1,200 a year of these: a body that spreads one vacuum supply over four small suction cups, for picking narrow sheet parts.

The bodies hang in a row at 57 mm pitch between walls 63 mm apart, and the cups should form one even grid along the row. Cups are 24 mm wide and 14 high, with a 6 mm M5 stud. Their lips lie 100 mm below the body's top, which is the datum.

Each body rides on a hollow 12 mm plunger in its middle, with a shoulder at 45 mm depth and then a 14 mm long M10 stud. It can rise 10 mm to the bar above. A fixed bush, 18 mm in diameter, then reaches 31 mm into it. A spring round the bush, 24 mm in diameter, rests 33 mm below the datum. A 6 mm pin, 21 mm off the axis and held over 12 mm, stops rotation.

The four cups pull 91 N together, and up to 46 N sideways. Oil and fine metal dust are about.

Half the 57 mm pitch, 28.5 mm, is the cup spacing both ways, so the grid runs on from one body to the next. It leaves 4.5 mm between the 24 mm cups.

The body is 56 x 60 x 86, milled from 6061 bar. The air ways are drilled, because a second piece with a seal would be one more place to leak. Two 4.2 mm galleries, 14 mm above the underside, each join a pair of cups. A third crosses both, and the central bore that brings the vacuum. Each opens at one side face only, where an M5 set screw plugs it. The central bore stops 11 mm above the underside.

On top, a 26 mm pocket, 33 deep, seats the spring and clears the bush by 2 mm. Under it, 12 mm of plain bore takes the plunger's side load ahead of its M10 thread. The anti-turn pin is pressed into a 5.98 mm hole.

The model, in build123d:

```python
"""Quad module."""

from build123d import *

PITCH = {3: 0.5, 4: 0.7, 5: 0.8, 6: 1, 8: 1.25, 10: 1.5, 12: 1.75, 16: 2}
LEAD_IN = 0.5
DOWEL_SEAT = 5.98
BAR_T = 16
PLACE_PITCH = 57
MODULE_L = 56
MODULE_W = 60
MODULE_H = 86
MODULE_R = 1
PLUG_THREAD = 7
CUP_PITCH = PLACE_PITCH / 2
GALLERY_Z = 14
SPRING_BORE = 26
SPRING_SEAT = 33
PLUNGER_D = 12
PLUNGER_M = 10
PLUNGER_THREAD = 14
MODULE_PIN_Y = 21
MODULE_PIN_L = 28
PILOT_L = 12
PLUNGER_SEAT = SPRING_SEAT + PILOT_L
DOWN = (Align.CENTER, Align.CENTER, Align.MAX)
WAYS = {"+X": (1, 0, 0), "-X": (-1, 0, 0), "+Y": (0, 1, 0), "-Y": (0, -1, 0), "+Z": (0, 0, 1), "-Z": (0, 0, -1)}


def both(offset, middle=0):
    return [middle - offset, middle + offset]


def grid(us, vs):
    return [(u, v) for u in us for v in vs]


def frame(origin, up, along=None):
    """The place whose z points up, and whose x points along."""
    return Location(Plane(origin, x_dir=WAYS.get(along), z_dir=WAYS[up]))


def on(way, level, points):
    """Seats on a face that looks that way; points are the other two coordinates, in the order x, y, z."""
    axis = "XYZ".index(way[1])
    return [frame((*p[:axis], level, *p[axis:]), way) for p in points]


CUP_HOLES = grid(both(CUP_PITCH / 2), both(CUP_PITCH / 2))
PLUG_SEATS = on("+Y", MODULE_W / 2, grid(both(CUP_PITCH / 2), [GALLERY_Z - MODULE_H])) + on("+X", MODULE_L / 2, [(0, GALLERY_Z - MODULE_H)])


def drill(seats, d, depth, start=0):
    """Holes that run down from the seats, in the part being built."""
    with Locations(*[seat * Pos(0, 0, -start) for seat in seats]):
        Cylinder(d / 2, depth, align=DOWN, mode=Mode.SUBTRACT)


def bore(seats, d, depth):
    """A fitting bore with its lead-in."""
    drill(seats, d, depth)
    with Locations(*seats):
        Cone(d / 2, d / 2 + LEAD_IN, LEAD_IN, align=DOWN, mode=Mode.SUBTRACT)


def module_body():
    """The block with its pocket for spring and bush, the plunger's pilot bore and thread, and the seat of its pin."""
    with BuildSketch() as plan:
        RectangleRounded(MODULE_L, MODULE_W, MODULE_R)
    extrude(plan.sketch, -MODULE_H)
    bore([Pos()], SPRING_BORE, SPRING_SEAT)
    drill([Pos()], PLUNGER_D, PLUNGER_SEAT)
    drill([Pos()], PLUNGER_M, PLUNGER_THREAD + 3, PLUNGER_SEAT)
    drill([Pos(0, MODULE_PIN_Y, 0)], DOWEL_SEAT, MODULE_PIN_L - BAR_T + 2)


core = 5 - PITCH[5]
with BuildPart() as module:
    module_body()
    drill([Pos()], PLUNGER_M - PITCH[PLUNGER_M], MODULE_H - GALLERY_Z + 3)
    drill(on("-Z", -MODULE_H, CUP_HOLES), 5, 8)
    drill(on("-Z", -MODULE_H, CUP_HOLES), core, GALLERY_Z + 3)
    drill(PLUG_SEATS[:2], core, (MODULE_W + CUP_PITCH) / 2 + 3)  # three plugged galleries join the cups
    drill(PLUG_SEATS[2:], core, (MODULE_L + CUP_PITCH) / 2 + 3)
    drill(PLUG_SEATS, 5, PLUG_THREAD)

result = module.part
```
